A robot's wheel turns on this fixed axle; 40 a year serve driven and free wheels alike. Places run outward from the tyre's middle, in mm. A knuckle with a 20 mm bore spans −97 to −69, then a bracket to −63, whose 26 mm hole has a flat 10 from centre. Bearings sit at −55 to −43 (25 bore) and 32 to 44 (20 bore). The motor's stator is clamped between them and driven by an 8 × 7 × 25 key centred at 12. Its 8 mm cable starts at −18 and must leave at the inboard end. M20 × 1 lock nuts, 9.6 thick, close both ends. The tyre may take 1,250 N upward; the motor's reaction peaks at 50 N m. Splash reaches the inboard end, where a rubber sleeve made for a 10 mm bore seals the cable. Free wheels have no cable, and a spacer takes the stator's place between their bearings.

Two nuts clamp everything against one 31 mm shoulder between −63 and −55: the outer nut holds bearings and stator, the inner one holds bracket and knuckle. Beside it a 26 mm collar has the flat that passes the motor's torque to the bracket.

The cable needs a 10 mm bore from the inboard end to −11, and a 9 × 30 mm slot to enter by. The slot stops 10.5 mm short of the keyway, so the two do not run together. In a free wheel the bore is still open at the inboard end: splash can get in, pass through the slot and rust the shaft under the spacer. A rubber plug for a 10 mm hole must close it there.

The weakest place is the 20 mm journal at the knuckle's face: 1,250 N × 69 mm = 86 N m on 736 mm³, or 117 MPa. Quenched and tempered 42CrMo4 leaves a good margin for the sharp step there. The piece is turned and milled, and only the bearing seats are ground. Between them the shaft is 0.04 mm smaller, so parts slide on.

The part in CadQuery (millimetres):

```python
"""Axle. Fixed in the knuckle; the motor's cable runs through its bore."""

from math import radians, tan
import cadquery as cq

LEAD_IN = 0.5  # chamfer at the mouth of a fit
SLIP = 0.02
TRACK = 606
KINGPIN_X = 220
KNUCKLE_X = 28
BRACKET_T = 6
INNER_BEARING, OUTER_BEARING, BEARING_W = (25, 47, -55), (20, 42, 32), 12  # bore, outside, place: 6005 and 6004, sealed on both sides
AXLE_D = 20
AXLE_BORE = 10
AXLE_ENDS = (-109, 56)
AXLE_RELIEF = 18.4
AXLE_COLLAR_D, AXLE_FLAT, AXLE_SHOULDER_D, AXLE_RELIEFS = 26, 10, 31, (-96, 41.5)
AXLE_SEAT = KINGPIN_X + KNUCKLE_X / 2 + BRACKET_T - TRACK / 2
KEY_W, KEY_H, KEY_L, KEY_AT, KEY_DEPTH = 8, 7, 25, 12, 4  # parallel key, DIN 6885 A
CABLE_SLOT = (9, 30, -26)  # width, length, place


def axle_profile():
    """The outside of the axle from the inboard end to the outboard end, as radius and place."""
    (start, end), (left, right), r, seat = AXLE_ENDS, AXLE_RELIEFS, AXLE_D / 2, INNER_BEARING[0] / 2
    collar, shoulder, step = AXLE_SEAT - BRACKET_T + 0.2, INNER_BEARING[2], OUTER_BEARING[2]
    return [
        (r - 1, start), (r, start + 1), (r, left), (AXLE_RELIEF / 2, left), (AXLE_RELIEF / 2, left + 2), (r - SLIP, left + 2), (r - SLIP, collar),
        (AXLE_COLLAR_D / 2, collar), (AXLE_COLLAR_D / 2, AXLE_SEAT), (AXLE_SHOULDER_D / 2, AXLE_SEAT), (AXLE_SHOULDER_D / 2, shoulder),
        (seat, shoulder), (seat, shoulder + BEARING_W), (seat - SLIP, shoulder + BEARING_W + 1), (seat - SLIP, step - 1), (seat - SLIP - LEAD_IN, step - LEAD_IN), (r, step - LEAD_IN),
        (r, right), (AXLE_RELIEF / 2, right), (AXLE_RELIEF / 2, right + 2), (r, right + 2), (r, end - 1), (r - 1, end),
    ]


slot_w, slot_l, slot_at = CABLE_SLOT
bore_end = slot_at + slot_l / 2

axle = (
    cq.Workplane("XZ")
    .polyline([
        (0, bore_end + AXLE_BORE / 2 * tan(radians(20))),
        (AXLE_BORE / 2, bore_end),
        (AXLE_BORE / 2, AXLE_ENDS[0]),
        *axle_profile(),
        (0, AXLE_ENDS[1]),
    ])
    .close()
    .revolve(360, (0, 0, 0), (0, 1, 0))
)
flat = (
    cq.Workplane("XY")
    .box(AXLE_COLLAR_D, 5, BRACKET_T, centered=(True, False, False))
    .translate((0, AXLE_FLAT, AXLE_SEAT - BRACKET_T))
)
keyway = (
    cq.Workplane("XZ", origin=(0, INNER_BEARING[0] / 2 - KEY_DEPTH, KEY_AT))
    .slot2D(KEY_L, KEY_W, 90)
    .extrude(-KEY_H)
)
cable_slot = (
    cq.Workplane("XZ", origin=(0, 0, slot_at))
    .slot2D(slot_l, slot_w, 90)
    .extrude(-AXLE_SHOULDER_D)
)

result = axle.cut(flat).cut(keyway).cut(cable_slot)
```
